The lid of a sealed, oil-filled transformer. Positions (x, y) are from the centre of its top.
- Flange below: round ends of radius 248 about x = ±346.5. M10 bolts on radius 232: 12 evenly along each side, nine round each end
- HV bushings: holes of 74 at x = 0 and ±200, y = 135
- LV stems: four from x = −124 to 248, y = −140, up to 577 A each. They sit in a non-magnetic plate 84 wide, rounded about the outer stems
- Fittings: holes of 30 at (−452, −102), 28 at (−372, −148), 38 at (413, −108), 18 at (−348, 50)
- Pressure: 33 kPa on 0.446 m²
- Two eyes at x = ±455 lift it with core and coils, 4.5 kN each; a rib beneath helps
- Rain must drip clear of flange and gasket
- 600 a year

Some fifty openings in one flat plate suit a laser, so the cover is S235, 6 thick, cut in one go and then bent.

Both long edges are turned down by 30°, with a lip 26 long. Water leaves them 35 outside the flange, and the lip hangs over the gasket's edge. The lips also stiffen the plate lengthwise. The corners are cut off to follow the round ends, 12 outside the flange, without a lip.

Magnetic steel that closes round a single 577 A conductor heats up. All four LV stems therefore share one window, 84.4 wide, into which the non-magnetic plate is welded with 0.2 of play all round.

At 33 kPa the oil lifts with 0.446 x 33 = 14.7 kN, or 350 N on each of 42 bolts. Their number serves the gasket more than strength: they stand 63 apart along the sides and 73 round the ends. Their holes are 12, for M10.

The model, in CadQuery:

```python
"""Cover. Its top is z = 0; both long edges are bent down to shed water."""

from math import cos, radians, sin
import cadquery as cq

END_X = 346.5  # centres of the half-round ends
COVER_T = 6
BOLT_R, BOLT_HOLE, SIDE_BOLTS, END_BOLT_STEPS = 232, 12, 12, 10
COVER_X, COVER_Y, COVER_END_Y, COVER_SIDE_X = 605, 257, 114, 453
LIP_ANGLE, LIP_RADIUS, LIP_L, LIP_END_X = 30, 8, 26, 436
POCKET_AT = (-348, 50)
POCKET_TUBE = 18
LV_PITCH, LV_Y = 124, -140
LV_XS = [(k - 1) * LV_PITCH for k in range(4)]  # c, b, a, neutral
LV_PLATE_W, LV_PLATE_GAP = 84, 0.2
HV_PITCH, HV_Y = 200, 135
HV_XS = (-HV_PITCH, 0, HV_PITCH)
HV_HOLE = 74
TAP_AT = (-452, -102)
TAP_SPIGOT_D = 30
GAUGE_AT = (-372, -148)
GAUGE_SPIGOT = 28
VALVE_AT = (413, -108)
NECK_BORE = 38


def polar(r, angle):
    return r * cos(radians(angle)), r * sin(radians(angle))


def flange_holes():
    side = [(-END_X + k * 2 * END_X / (SIDE_BOLTS - 1), -BOLT_R) for k in range(SIDE_BOLTS)]
    end = [polar(BOLT_R, -90 + k * 180 / END_BOLT_STEPS) for k in range(1, END_BOLT_STEPS)]
    half = side + [(END_X + x, y) for x, y in end]
    return half + [(-x, -y) for x, y in half]


FLANGE_HOLES = flange_holes()

bend_z = -COVER_T - LIP_RADIUS
edge = (
    cq.Workplane("XZ", origin=(0, COVER_Y, 0))
    .polyline([(-COVER_SIDE_X, -COVER_T), (COVER_SIDE_X, -COVER_T), (COVER_SIDE_X, 0), (-COVER_SIDE_X, 0)])
    .close()
    .revolve(LIP_ANGLE, (0, bend_z), (-1, bend_z))
)
lip = (
    cq.Workplane("XY")
    .polyline([(-COVER_SIDE_X, COVER_Y), (COVER_SIDE_X, COVER_Y), (LIP_END_X, COVER_Y + LIP_L), (-LIP_END_X, COVER_Y + LIP_L)])
    .close()
    .extrude(-COVER_T)
    .rotate((0, COVER_Y, bend_z), (-1, COVER_Y, bend_z), LIP_ANGLE)
)
bent_edge = edge.union(lip)

half = [(COVER_SIDE_X, -COVER_Y), (COVER_X, -COVER_END_Y), (COVER_X, COVER_END_Y), (COVER_SIDE_X, COVER_Y)]
openings = [(FLANGE_HOLES, BOLT_HOLE), ([(x, HV_Y) for x in HV_XS], HV_HOLE),
            ([TAP_AT], TAP_SPIGOT_D), ([GAUGE_AT], GAUGE_SPIGOT), ([VALVE_AT], NECK_BORE), ([POCKET_AT], POCKET_TUBE)]
lv_window = LV_PLATE_W + 2 * LV_PLATE_GAP
piece = (
    cq.Workplane("XY")
    .polyline(half + [(-x, -y) for x, y in half])
    .close()
    .extrude(-COVER_T)
    .pushPoints([((LV_XS[0] + LV_XS[-1]) / 2, LV_Y)])
    .slot2D(LV_XS[-1] - LV_XS[0] + lv_window, lv_window)
    .cutBlind(-COVER_T)
)
for places, diameter in openings:
    piece = piece.pushPoints(places).hole(diameter)

result = piece.union(bent_edge).union(bent_edge.mirror("XZ"))
```
